Design the removable side of a robot's shoulder column. It closes the fork once the upper arm is in, and carries the arm's second bearing. Datum: base axis x = y = 0, bench z = 0; this side is -y.

- Column: joint face y = -48.5. M5 threads at (x, z) = (±81.5, 194), (53, 238), (-46, 272); 5 mm dowels at (54, 213), (-53, 213), standing out 6. A tongue 76 wide, up to z = 197, reaches y = -59. The skirt's underside is z = 182 and its radius 100; a stop on the base stands 105 from the base axis.
- Bearing stub on the axis (42, 340): 56 bore for its pilot, seat at y = -61 for its 76 flange, four M4 on 66.
- Arm hub: face at y = -47.5, radius 62.5.
- M10 stop screw 49 below the axis, head inward in a groove of the hub, 3.2 kN.
- Cover at y = -66: M4 at (±68, 193), (79, 291), (76.5, 386), (-11, 364), (-41.5, 298).
- Cable clamp: two M3, 44 apart, about (23, 270), tilted 17° with the +x end lower. Twelve leads come through from inside.
- Earth screw: M4 at (44, 225), on a seat at y = -66 that stays free of paint.
- Arm motor, inside the column: 54 round about (-15.9, 243.6), ends at y = -48. Its two plugs, together 24 wide and 10 high, reach y = -57.

The stub brings up to 1.8 kN in work. We build 300 yearly.

The part is a dished plate with bosses on both sides, which suits a sand casting in A356 at this volume. Only the joint faces, bores and threads are milled.

Beside the fork the web is 4.5 mm thick. A rim stands 8.5 mm above it, out to the cover's face, and stiffens it. Round the axis the metal is 12.5 mm thick, from the inner face at y = -48.5 to the stub's seat. That leaves 1 mm to the turning hub. The stop screw's hole is tapped through the same 12.5 mm.

One dowel enters a reamed hole and the other a slot along the line between them, so their spacing needs no close tolerance. The M5 heads sit on 4.5 mm of metal. The upper two are sunk. The lower two lie in notches that open through the skirt, and stand up to 3.5 mm out of it, short of the base's stop. The skirt's curve leaves the outer 1 mm of their seats bare, a tenth of the area.

A pocket 77 wide and down to y = -60 clears the tongue. Above it a cast window makes room for the motor's plugs and lets the leads out to their clamp, whose two threads stand on a raised pad level with the rim.

The model, in CadQuery:

```python
"""Turret cheek."""

import math
import cadquery as cq

J2_X, J2_Z = 42, 340
DRAFT = math.tan(math.radians(1.2))
STOCK = 2  # on machined faces. The castings are drawn with sharp inside corners, which the pattern maker fillets to R3
LEAD_IN = 0.5
THREAD = {3: 0.5, 4: 0.7, 5: 0.8, 6: 1, 8: 1.25, 10: 1.5, 12: 1}  # pitches
TAP_DRILL = {3: 2.5, 4: 3.3, 5: 4.2, 6: 5, 8: 6.8, 10: 8.5, 12: 11}
CLEAR = {3: 3.4, 4: 4.5, 5: 5.5}
NOTCH = {3: 6.6, 4: 8.6, 5: 10}  # counterbores
NOTCH_RUN = 8  # how far a notch runs out past its counterbore
DOWEL, DOWEL_LENGTH = 5, 12
STOPS = {2: (10, 49), 3: (8, 43)}
PLAY = 0.03
HARNESS_CLAMP = (28, 12, 44)
DRUM_R = 100
TURRET_Z, SKIRT_Z, CONE_R, CONE_Z = 182, 204, 64, 243
SHOULDER_R = 62.5
TURRET_PAD = 48.5
TURRET_GAP = 53
TURRET_WEB = 57.5
TURRET_RIM = 66
TURRET_OUTLINE = [(-57, 170, 5), (58, 170, 5), (163, 228, -100), (J2_X, J2_Z, SHOULDER_R), (206, 212, 268)]
TURRET_FORK = [(-76, 285, 5), (9, 266, -14), (50, 275, 20), (92, 233, 5), (122, 233, 5), (122, 415, 5), (-76, 415, 5)]
TURRET_COVER_SCREWS = [(-68, 193), (68, 193), (79, 291), (76.5, 386), (-11, 364), (-41.5, 298)]
TURRET_CHEEK_SCREWS = [(-81.5, 194), (81.5, 194), (53, 238), (-46, 272)]
TURRET_DOWELS = [(54, 213), (-53, 213)]
TONGUE_X, TONGUE_Y, TONGUE_Z, SILL_Z = 38, -59, 197, 202  # the column's tongue enters a pocket of this part, which closes on a sill above it
TURRET_SADDLE, TURRET_EARTH = (23, 270, 17), (44, 225)  # x, z, lean; x, z
J2_CENTRES = 112.5
J2_BELT_ANGLE = 31
J2_MOTOR = (J2_X - J2_CENTRES * math.sin(math.radians(J2_BELT_ANGLE)), J2_Z - J2_CENTRES * math.cos(math.radians(J2_BELT_ANGLE)))
STUB_PILOT = 56
STUB_FLANGE = 76
STUB_PCD = 66
STUB_SEAT = 12.5


def across(y):
    """A workplane across the arm at y, in x and z, that looks outward."""
    return cq.Workplane("XZ", origin=(0, y, 0))


def polar(r, angle):
    return r * math.cos(math.radians(angle)), r * math.sin(math.radians(angle))


def taut(circles, y=0, grow=0):
    """The outline round circles, anticlockwise, across the arm at y."""
    circles = [(x, z, r + grow) for x, z, r in circles]
    after = circles[1:] + circles[:1]
    normals = [math.atan2(b[1] - a[1], b[0] - a[0]) - math.acos((a[2] - b[2]) / math.dist(a[:2], b[:2])) for a, b in zip(circles, after)]

    def point(c, a):
        return c[0] + c[2] * math.cos(a), c[1] + c[2] * math.sin(a)

    outline = across(y).moveTo(*point(circles[0], normals[-1]))
    for k, (this, that) in enumerate(zip(circles, after)):
        come, go = normals[k - 1], normals[k]
        sweep = (go - come) % math.tau if this[2] > 0 else -((come - go) % math.tau)
        outline = outline.threePointArc(point(this, come + sweep / 2), point(this, go)).lineTo(*point(that, go))
    return outline.close()


def oblong(x0, x1, z0, z1, r=5):
    return [(x0 + r, z0 + r, r), (x1 - r, z0 + r, r), (x1 - r, z1 - r, r), (x0 + r, z1 - r, r)]


def drafted(circles, y0, y1, true_at):
    """An outline drawn across the arm from y0 to y1. It has its size at true_at, and narrows away from the parting in the middle."""
    return cq.Solid.makeLoft([taut(circles, y, (true_at - abs(y)) * DRAFT).val() for y in (y0, y1)], True)


def hollow(circles, y0, y1, grow=0):
    """A pocket with its floor at y0, which widens toward its mouth at y1."""
    return cq.Solid.makeLoft([taut(circles, y0, grow).val(), taut(circles, y1, grow + abs(y1 - y0) * 2 * DRAFT).val()], True)


def boss(xz, d, top, root):
    """A round boss across the arm, d wide at its top and drafted toward its root."""
    height = root - top
    return cq.Solid.makeCone(d / 2, d / 2 + height * 2 * DRAFT, height, cq.Vector(xz[0], top, xz[1]), cq.Vector(0, 1, 0))


def tapped(y, points, size, depth):
    """Blind threads that enter the outer side at y, with their core drill's tip."""
    r, core = size / 2, TAP_DRILL[size] / 2
    deep = depth + 2 * THREAD[size]
    hole = (
        cq.Workplane("XZ")
        .polyline([(0, 0), (r, 0), (r, -depth), (core, -depth), (core, -deep), (0, -deep - core * math.tan(math.radians(31)))])
        .close()
        .revolve(360, (0, 0, 0), (0, 1, 0))
        .val()
    )
    return across(y).pushPoints(points).eachpoint(lambda loc: hole.moved(loc), True)


J2_AXIS = (J2_X, J2_Z)
STOP = (J2_X, J2_Z - STOPS[2][1])
SEAT_Y = -TURRET_PAD - STUB_SEAT
POCKET_OUTLINE = [(-50, 182, 12), (51, 182, 12), *TURRET_OUTLINE[2:]]
CHEEK_SEAT = 4.5  # metal under the cheeks' screws. Each cheek closes on a machined land all round the motor's space, with flange sealant
SCREW_Y = -TURRET_PAD - CHEEK_SEAT
saddle_x, saddle_z, lean = TURRET_SADDLE
SADDLE_HOLES = [(saddle_x + dx, saddle_z + dz) for dx, dz in (polar(s * HARNESS_CLAMP[2] / 2, -lean) for s in (-1, 1))]

# the outer shape, between its machined faces
rim = TURRET_RIM + STOCK
skirt = (
    cq.Workplane("XZ")
    .polyline([(0, TURRET_Z - 8), (DRUM_R, TURRET_Z - 8), (DRUM_R, SKIRT_Z), (CONE_R - 8, CONE_Z + 8.5), (0, CONE_Z + 8.5)])
    .close()
    .revolve(360, (0, 0, 0), (0, 1, 0))
)
faces = cq.Workplane("XY", origin=(-200, -TURRET_RIM, TURRET_Z)).box(400, TURRET_RIM - TURRET_PAD, 300, centered=False)
cheek = cq.Workplane(obj=drafted(TURRET_OUTLINE, -rim, STOCK - TURRET_PAD, TURRET_RIM)).union(skirt).intersect(faces)

# the pocket in the outer face: inside the rim, round the cover's lugs and other bosses
pocket = cq.Workplane(obj=hollow(POCKET_OUTLINE, -TURRET_WEB, -rim - 6, -8)).intersect(
    cq.Workplane(obj=hollow(oblong(-200, 200, TURRET_Z + 24, 500), -TURRET_WEB, -rim - 6))
)
bosses = [
    *[boss(p, 11, -rim - 7, 1 - TURRET_WEB) for p in TURRET_COVER_SCREWS],
    boss(J2_AXIS, STUB_FLANGE + 1, SEAT_Y - STOCK, 1 - TURRET_WEB),
    hollow([(x, z, 6) for x, z in SADDLE_HOLES], -rim - 7, 1 - TURRET_WEB),
    boss(STOP, 2 * STOPS[2][0] + 2, SEAT_Y, -TURRET_PAD - STOCK),
    boss(TURRET_EARTH, 11, -rim - 7, 1 - TURRET_WEB),
    *[boss(p, 15, -rim - 7, 1 - TURRET_WEB) for p in TURRET_CHEEK_SCREWS[2:]],
]
for solid in bosses:
    pocket = pocket.cut(cq.Workplane(obj=solid))
cheek = cheek.cut(pocket)

# the gap between the cheeks, with the boss of this cheek
fork = taut(TURRET_FORK, -TURRET_GAP).extrude(-TURRET_GAP)
fork = fork.cut(across(1).moveTo(*J2_AXIS).circle(SHOULDER_R - 0.5).extrude(TURRET_GAP + 2))
cheek = cheek.cut(fork)

# window for the harness and the motor's plugs
x, z = J2_MOTOR
window = [*oblong(x - 22, TONGUE_X - STOCK, SILL_Z, z + 14, 8)[:3], (x + 8, z + 18, 8), (x - 10, z + 18, 8)]
cheek = cheek.cut(taut(window, -10).extrude(80))

# the tongue's pocket
tongue = (
    cq.Workplane("XZ", origin=(0, TONGUE_Y - 1, TONGUE_Z + 0.5 - 20))
    .rect(2 * TONGUE_X + 1, 40)
    .extrude(-20)
    .edges("|Y")
    .fillet(3.5)
)
cheek = cheek.cut(tongue)

# a reamed hole and a slot along the line between the two, so that the dowels' spacing is free
hole, slot = TURRET_DOWELS
d, depth = DOWEL + PLAY, DOWEL_LENGTH / 2 + 0.5
core, deep = round(d - 0.2, 1) / 2, depth + 0.8
reamed = (
    cq.Workplane("XY", origin=(hole[0], -TURRET_PAD, hole[1]))
    .polyline([
        (0, 0), (d / 2 + 0.3, 0), (d / 2, -0.3), (d / 2, -depth), (core, -depth), (core, -deep),
        (0, -deep - core * math.tan(math.radians(31))),
    ])
    .close()
    .revolve(360, (0, 0, 0), (0, 1, 0))
)
cheek = cheek.cut(reamed)
cheek = cheek.cut(across(-TURRET_PAD - depth).pushPoints([slot]).slot2D(d + 1, d).extrude(-depth - 1))

# the stop's thread
cheek = cheek.cut(across(0).moveTo(*STOP).circle(STOPS[2][0] / 2).extrude(TURRET_RIM))

# the seat of the support stub
cheek = cheek.cut(across(SEAT_Y).moveTo(*J2_AXIS).circle((STUB_FLANGE + 3) / 2).extrude(8))
pilot = (
    cq.Workplane("XY", origin=(J2_X, SEAT_Y, J2_Z))
    .polyline([
        (0, 0), (STUB_PILOT / 2 + LEAD_IN, 0), (STUB_PILOT / 2, LEAD_IN),
        (STUB_PILOT / 2, STUB_SEAT + STOCK + 0.5), (0, STUB_SEAT + STOCK + 0.5),
    ])
    .close()
    .revolve(360, (0, 0, 0), (0, 1, 0))
)
cheek = cheek.cut(pilot)
stub_screws = [(J2_X + dx, J2_Z + dz) for dx, dz in (polar(STUB_PCD / 2, a) for a in (45, 135, 225, 315))]
cheek = cheek.cut(tapped(SEAT_Y, stub_screws, 4, 8.5))

# the cheek's screws; the lower counterbores are open outward along x
notches = [(x + math.copysign(NOTCH_RUN / 2, x), z) for x, z in TURRET_CHEEK_SCREWS[:2]]
over = TURRET_RIM - TURRET_PAD - CHEEK_SEAT
cheek = cheek.cut(across(SCREW_Y).pushPoints(notches).slot2D(NOTCH[5] + NOTCH_RUN, NOTCH[5]).extrude(over + 1))
cheek = cheek.cut(across(SCREW_Y).pushPoints(TURRET_CHEEK_SCREWS[2:]).circle(NOTCH[5] / 2).extrude(over + 1))
cheek = cheek.cut(across(0).pushPoints(TURRET_CHEEK_SCREWS).circle(CLEAR[5] / 2).extrude(TURRET_RIM))

# threads in the outer face
cheek = cheek.cut(tapped(-TURRET_RIM, TURRET_COVER_SCREWS, 4, 7.5))
cheek = cheek.cut(tapped(-TURRET_RIM, SADDLE_HOLES, 3, 8))
cheek = cheek.cut(tapped(-TURRET_RIM, [TURRET_EARTH], 4, 8))

result = cheek
```
